Close the toy's greased gear case and steady its shafts. 200,000 a year.

Datum: axle centre on the case's rim; x aft, y up, z out of the case. The rim follows radii of 9.6 mm about the axle and 10.1 mm about (17.0, 9.9) and (25.6, 4.0), then a box 23 mm wide, centred on y 4.0, to x 59.7. The foot's wall needs the corner beyond x 55, y 12.

The 2 mm axle end turns at 100 rpm, stops at z 2.6 and presses sideways with 25 N. Fixed 2 mm pins at (9.6, 2.5), (17.0, 9.9) and (25.6, 4.0) end at z 2.4, 0 and −3.6; their gears' faces lie at z −0.3, −3.2 and −6.2.

The case offers 2.1 mm sockets at (6.4, 13.2) and (40.0, 16.2), and bosses for 2.2 mm screws at (18.2, −4.4), (34.8, 12.1) and (34.8, −4.1). The motor's 6.1 mm nose, x 36.6 to 38.2, axis y 4.0, z −7.7, lies in an open slot.

The shafts end at four different heights, so a flat plate can't hold them. I take a plate of 1.3 mm and give each shaft a hub of its own length. Inward, the hubs stop 0.10 to 0.15 mm short of the gears and so set their end play. Outward, the axle and the nearest pin get closed caps that keep the grease in.

Acetal slides well on steel, so the axle runs in a plain 2.15 mm bore. The pins sit in 2.05 mm seats with wide lead-ins, because an assembler must find four shafts at once.

Screws in clearance holes don't locate a bearing. Two dowels of 1.95 mm do. The axle lies beyond the pair, so at the worst angle its 25 N loads the nearer one with 34 N. That shears it at 11 MPa. Bending is worse: halfway along the 2.4 mm dowel, 34 N × 1.2 mm on a section modulus of 0.73 mm³ makes 56 MPa, and acetal yields at about 65. The dowel holds with little to spare, so the screws must be tight and share the load by friction.

A tongue reaches down to 0.05 mm above the motor's nose and keeps it in its slot. The longest hub is cored from outside, so that it doesn't sink or warp. Injection moulding forms it all in one straight draw.

The part in FreeCAD (millimetres):

```python
"""Gear cover. The axes point as in the brief, but the origin differs: here the axle's centre is at x -30, y 13, and the case's rim at z 16.7."""

import math
import FreeCAD as App
import Part
from FreeCAD import Vector

DRAFT = 0.7  # degrees, on bosses, ribs and pockets
LEAD_IN = 0.3  # the chamfer at the mouth of a bore
SMALL = dict(d=2.2, long=6.5, head=4.2, high=1.83, pilot=1.75, clear=2.5, boss=4.4)
WHEEL_Y = -30
WHEEL_D = 26
MODULE = 0.5
CLOSER = 0.05
PINION = 10
CLUSTER = 32
OUTPUT = 30
TRAIN = (14.5, 45, -34.5)  # degrees from each shaft to the next
PIN_D = 2
PIN_L = 12
PIN_SEAT = 2.05
RUN = 0.15
CASE_WALL = 1.25
CASE_TOP = 16.7
COVER_T = 1.3
HUB_D = 3.9
CLUSTER_H = 5.6
SECOND_AT = 10.8
FIRST_AT = 7.9
CROWN_AT = 4.4
MOTOR_AT = 9
CROWN_GEAR_H = 6.1
MOTOR_D = 20.1
MOTOR_CAN = 20
MOTOR_BOSS = 6.1
AXLE_ENDS = (-8.5, 19.3)
CASE_SCREWS, CASE_DOWELS = [(-11.8, 8.6), (4.8, 25.1), (4.8, 8.9)], [(-23.6, 26.2), (10, 29.2)]


def polar(start, far, angle):
    return start[0] + far * math.cos(math.radians(angle)), start[1] + far * math.sin(math.radians(angle))


AXLE = (WHEEL_Y, WHEEL_D / 2)
SECOND = polar(AXLE, MODULE * (OUTPUT + PINION) / 2 - CLOSER, TRAIN[0])
FIRST = polar(SECOND, MODULE * (CLUSTER + PINION) / 2 - CLOSER, TRAIN[1])
CROWN_PIN = polar(FIRST, MODULE * (CLUSTER + PINION) / 2 - CLOSER, TRAIN[2])
MOTOR_FRONT = CROWN_PIN[0] + 12.6
PINS = [(SECOND, 7.1), (FIRST, 4.7), (CROWN_PIN, 1.1)]  # and where each begins
UP = Vector(0, 0, 1)
DOWN = Vector(0, 0, -1)


def boss(tip, way, d, long, draft=DRAFT):
    """A round post that grows from its tip toward its root."""
    return Part.makeCone(d / 2, d / 2 + long * math.tan(math.radians(draft)), long, Vector(*tip), way)


def bore(mouth, way, d, deep):
    return Part.makeCylinder(d / 2, deep, Vector(*mouth), way)


def pilot(mouth, way, d, deep):
    """A cored hole; it narrows toward its floor."""
    return boss(mouth, way, d + 0.05, deep, -0.6)


def lead_in(mouth, way, d, size=LEAD_IN):
    """The chamfer at the mouth of a bore."""
    return boss(mouth, way, d + 2 * size, size + 0.1, -45)


def rectangle(centre, w, h, r, z):
    """A rectangular wire at height z, its corners rounded if r is not 0."""
    x, y = w / 2 - r, h / 2 - r
    corners = [(centre[0] + i * x, centre[1] + j * y) for i, j in ((1, 1), (-1, 1), (-1, -1), (1, -1))]
    if not r:
        return Part.makePolygon([Vector(*p, z) for p in corners + corners[:1]])
    edges = []
    for k, corner in enumerate(corners):
        way = 90 * (k + 1)
        edges.append(Part.makeCircle(r, Vector(*corner, z), UP, way - 90, way))
        edges.append(Part.makeLine(Vector(*polar(corner, r, way), z), Vector(*polar(corners[(k + 1) % 4], r, way), z)))
    return Part.Wire(edges)


def pad(top_centre, w, h, r, long, draft=DRAFT):
    """A rounded block that narrows on its way down."""
    x, y, z = top_centre
    inset = long * math.tan(math.radians(draft))
    start = rectangle((x, y), w, h, r, z)
    end = rectangle((x, y), w - 2 * inset, h - 2 * inset, r - inset if r else 0, z - long)
    return Part.makeLoft([start, end], True, True)


def gear_room(grow, z):
    """The outline round the spur gears."""
    rounds = [(AXLE, 8.3 + grow), (CROWN_PIN, 8.85 + grow), (FIRST, 8.85 + grow)]
    ways = [math.degrees(math.atan2(q[1] - p[1], q[0] - p[0]) - math.acos((r - s) / math.dist(p, q))) for (p, r), (q, s) in zip(rounds, rounds[1:] + rounds[:1])]
    edges = []
    for k, (centre, r) in enumerate(rounds):
        edges.append(Part.makeCircle(r, Vector(*centre, z), UP, ways[k - 1], ways[k - 1] + (ways[k] - ways[k - 1]) % 360))
        edges.append(Part.makeLine(Vector(*polar(centre, r, ways[k]), z), Vector(*polar(*rounds[(k + 1) % 3], ways[k]), z)))
    return Part.Wire(edges)


def motor_room(grow, z):
    """The outline round the crown gear's rear half, the pinion and the motor's can."""
    start, end = CROWN_PIN[0] + 2, MOTOR_FRONT + MOTOR_CAN + 0.2
    return rectangle(((start + end) / 2, CROWN_PIN[1]), end - start + 2 * grow, MOTOR_D + 0.4 + 2 * grow, 0.3 + grow, z)


def dome_relief():
    """The rear upper corner of case and cover gives way to the foot's dome."""
    return pad((MOTOR_FRONT + MOTOR_CAN + 1, CROWN_PIN[1] + MOTOR_D / 2 + 1.5, CASE_TOP + 2), 9, 8, 1, 3.5, 5)


top, axle_end = CASE_TOP + COVER_T, AXLE_ENDS[1] + 0.3
hubs = [(*SECOND, SECOND_AT + CLUSTER_H + 0.15), (*FIRST, FIRST_AT + CLUSTER_H + 0.15), (*CROWN_PIN, CROWN_AT + CROWN_GEAR_H + 0.1)]

inset = COVER_T * math.tan(math.radians(30))
gear_plate, motor_plate = [Part.makeLoft([room(CASE_WALL, CASE_TOP), room(CASE_WALL - inset, top)], True, True) for room in (gear_room, motor_room)]
cover = gear_plate.fuse(motor_plate).removeSplitter()
cover = cover.multiFuse([boss((*at, top), DOWN, HUB_D - 0.6, COVER_T, 12) for at in CASE_DOWELS]).removeSplitter()
for tool in [dome_relief(), *(bore((*at, top), DOWN, SMALL["clear"], COVER_T) for at in CASE_SCREWS)]:
    cover = cover.cut(tool)

# hubs for the axle and the pins, two dowels, and a tongue that holds the motor's boss down
posts = [boss((*AXLE, axle_end + 1), DOWN, 4.6, axle_end + 1.5 - top), boss((*SECOND, PINS[0][1] + PIN_L + 1.2), DOWN, HUB_D + 0.4, 3)]
posts += [boss(at, UP, HUB_D, CASE_TOP - at[2] + 0.5) for at in hubs]
for at in CASE_DOWELS:
    dowel = bore((*at, CASE_TOP), DOWN, PIN_SEAT - 0.1, 2.4)
    posts.append(dowel.fuse(Part.makeCone(PIN_SEAT / 2 - 0.05, 0.65, 0.4, Vector(*at, CASE_TOP - 2.4), DOWN)))
posts.append(pad((MOTOR_FRONT - 0.8, CROWN_PIN[1], CASE_TOP), 1.3, MOTOR_BOSS - 0.1, 0, CASE_TOP - MOTOR_AT - MOTOR_BOSS / 2 - 0.05))
cover = cover.multiFuse(posts).removeSplitter()

holes = [bore((*AXLE, axle_end), DOWN, PIN_D + RUN, 5), *(bore((*at, start + PIN_L + 0.15), DOWN, PIN_SEAT, 8) for at, start in PINS)]
holes += [lead_in((*AXLE, CASE_TOP), UP, PIN_D + RUN, 0.5), *(lead_in(at, UP, PIN_SEAT, 0.45) for at in hubs)]
holes.append(pilot((*CROWN_PIN, top), DOWN, PIN_SEAT, top - PINS[2][1] - PIN_L - COVER_T))  # the long hub is cored from outside
for hole in holes:
    cover = cover.cut(hole)

result = cover.removeSplitter()
Part.show(result)
```
